- Pull link between a gripper's rising crosshead and the crank that closes one finger.
- Joins two parallel 12 mm pins, 108 mm apart.
- Each pin sits in a fork with a gap of 12.4 mm. Behind the pin the slots run at least 19 mm deep.
- Motion: the crank swings about 54 degrees, the link itself only a few.
- Pull: up to 4.95 kN at every hard grip, with a knock when the pads reach the jar.
- The pins are hardened; no one will grease them.
- 360 a year.

This is a tension link with two plain bearings, so it can be flat. I cut it by laser from 42CrMo4 plate, slightly too thick, and face both sides to 12 mm; a sheared or rolled thickness would not hold 0.2 mm of play on each side of the link in its forks.

Dry running asks for composite bushes, 12 x 14 x 12 mm. At 4.95 kN they see 4,950 / (12 x 12) = 34 MPa. Both 14 mm eyes are reamed in one set-up, so the pins stay parallel and 108 mm apart.

The eyes are 24 mm across, well inside the slots. Beside a bush 2 x 5 x 12 = 120 mm² remain, which gives 41 MPa; the 18 mm wide shank has 23 MPa. The steel's strength is kept in reserve for the knock at each grip. Radii of 10.5 mm lead from shank to eye, to avoid a notch in a part that is pulled at every cycle.

The model, in build123d:

```python
"""Coupler. From a crank up to the crosshead."""

from build123d import *

LEAD_IN = 0.5
NECK_ROUND = 10.5
BUSH_OD = 14
EYE_R = 12
COUPLER_L, COUPLER_W, COUPLER_T = 108, 18, 12
HANGING = (Align.CENTER, Align.CENTER, Align.MAX)


def flanks(xs, w, z=0):
    """Places on both flanks of a piece whose pivots lie along y."""
    return Locations(*[Plane(origin=(x, s * w, z), z_dir=(0, s, 0)).location for x in xs for s in (1, -1)])


def hole(d, depth):
    Cylinder(d / 2, depth, align=HANGING, mode=Mode.SUBTRACT)


def lead_in(d):
    Cone(d / 2, d / 2 + LEAD_IN, LEAD_IN, align=HANGING, mode=Mode.SUBTRACT)


def seat(d, depth):
    """A reamed or bored hole with its lead-in."""
    hole(d, depth)
    lead_in(d)


with BuildPart() as coupler:
    with BuildSketch(Plane.XZ) as side:
        Rectangle(COUPLER_L, COUPLER_W, align=(Align.MIN, Align.CENTER))
        with Locations((0, 0), (COUPLER_L, 0)):
            Circle(EYE_R)
        fillet([v for v in side.vertices() if abs(abs(v.Y) - COUPLER_W / 2) < 0.01], NECK_ROUND)
    extrude(amount=COUPLER_T / 2, both=True)
    with flanks([0, COUPLER_L], COUPLER_T / 2):
        seat(BUSH_OD, COUPLER_T / 2)

result = coupler.part
```
